If a drive is knocked while off, a twist could turn its arm and drop the heads onto the disks after 7.7°; this part must stop the arm sooner. It turns on a 1 mm steel pin, up to 6° between stops in the body, the same way as the arm. Taking the pin as origin, the arm's pivot is at (−24, −1). A barb on the arm rests at (−3.3, −6.8) and reaches (−4.0, −8.9) after 6°. Heights run down from the body's seat: the arm's barb and coil take 0.1 to 2.1 mm, the coil out to 20.7 mm from the arm's pivot, and a steel yoke lies at 3.9 mm. Straight knocks must not turn the part. Only the stray field of a magnet, 18.5 mm in radius about the arm's pivot and 2.5 to 3.9 mm down, can reopen it. No oil is allowed; 1,000,000 a year.

A part that is balanced on its pin ignores straight knocks but lags behind in a twist, just as the arm does. It is moulded in acetal, which runs dry on steel.

One arm ends in a hook whose catching corner lies at (−3.8, −9.0), where the barb arrives after 6°. The latch's own 6° carry that corner about 1 mm, the last 0.8 mm of it into the barb's way. A weight 3.6 mm across on the other side balances the hook and adds inertia far from the pin.

The return force is tiny, so friction has to be smaller still. The hole is 1.1 mm on a 1 mm pin, and only the 2.6 mm hub can touch the seat, because the arms stand back by 0.2 mm.

A thin finger passes between coil and yoke. Its 0.92 mm hole grips a 1 mm steel ball, centred 2.2 mm outside the magnet's rim, and the stray field pulls on the ball to open the latch.

The part in OpenSCAD (millimetres):

```openscad
/* Arm latch. Balanced on a thin pin, with its mass at the ends; only its hub touches the seat. A shock turns it as it turns the arm: its hook is
in the barb's way after 2 degrees, and the barb arrives after 6. The magnets' stray field draws the ball in its finger and opens it again.
The pin's axis is x = y = 0; the body's seat lies at z = 8.6, and the heights below it run toward -z. */

$fn = 96;
eps = 0.01;

COIL_Z = 6.5;
COIL_T = 2;
COVER_YOKE_T = 2.5;
YOKE_Z = 2.2;
COVER_FACE_Z = YOKE_Z + COVER_YOKE_T;
LATCH_HALF = 0.7;
LATCH_PIN_D = 1;
LATCH_Z = COVER_FACE_Z + 0.2;
LATCH_HOOK = [[-LATCH_HALF, 0], [-0.9, -6, 4], [-2.5, -10], [-3.8, -9], [-4.1, -10.3, 0.4], [-1.6, -11.7, 0.8], [LATCH_HALF, -6.5, 3], [LATCH_HALF, 0]];
WEIGHT_AT = [2, 6.4];
WEIGHT_D = 3.6;
WEIGHT_T = 2.5;
LATCH_COLLAR = 0.2;
BALL_AT = [-3.8, 3.5];  // beside the magnet's rim, between the cover yoke and the coil
BALL_D = 1;
BALL_Z = LATCH_Z + 0.1;
BALL_EYE_D = 2.4;

function xy(c) = [c[0], c[1]];
function unit(v) = v / norm(v);

// The arc that rounds corner p between its neighbours a and b.
function fillet(a, p, b, radius) =
    let (
        ua = unit(a - p),
        ub = unit(b - p),
        half = acos(ua * ub) / 2,
        centre = p + unit(ua + ub) * radius / sin(half),
        from = p + ua * radius / tan(half) - centre,
        start = atan2(from[1], from[0]),
        sweep = (180 - 2 * half) * sign(cross(-ua, ub)),
        steps = ceil($fn * abs(sweep) / 360)
    )
    [for (i = [0:steps]) let (t = start + sweep * i / steps) centre + radius * [cos(t), sin(t)]];

// Extrudes corners [u, v] or [u, v, radius] from one level to another.
module pad(corners, start, end) {
    n = len(corners);
    outline = [
        for (i = [0:n - 1])
            let (c = corners[i])
            each len(c) > 2
                ? fillet(xy(corners[(i + n - 1) % n]), xy(c), xy(corners[(i + 1) % n]), c[2])
                : [c]
    ];
    translate([0, 0, start])
        linear_extrude(end - start)
            polygon(outline);
}

module rounds(diameter, start, end, centre = [0, 0]) {
    translate([centre[0], centre[1], start])
        cylinder(d = diameter, h = end - start);
}

function latch_arm(at) = [[LATCH_HALF, 0], [at[0] + LATCH_HALF, at[1]], [at[0] - LATCH_HALF, at[1]], [-LATCH_HALF, 0]];

top = COIL_Z + COIL_T;
face = top - LATCH_COLLAR;

module latch() {
    difference() {
        union() {
            rounds(2.6, LATCH_Z, top);
            pad(LATCH_HOOK, COIL_Z, face);
            pad(latch_arm(WEIGHT_AT), COIL_Z, face);
            rounds(WEIGHT_D, face - WEIGHT_T, face, WEIGHT_AT);
            pad(latch_arm(BALL_AT), BALL_Z, BALL_Z + BALL_D);
            rounds(BALL_EYE_D, BALL_Z, BALL_Z + BALL_D, BALL_AT);
        }
        rounds(LATCH_PIN_D + 0.1, 0, top + eps);
        rounds(BALL_D - 0.08, 0, top + eps, BALL_AT);
    }
}

latch();
```
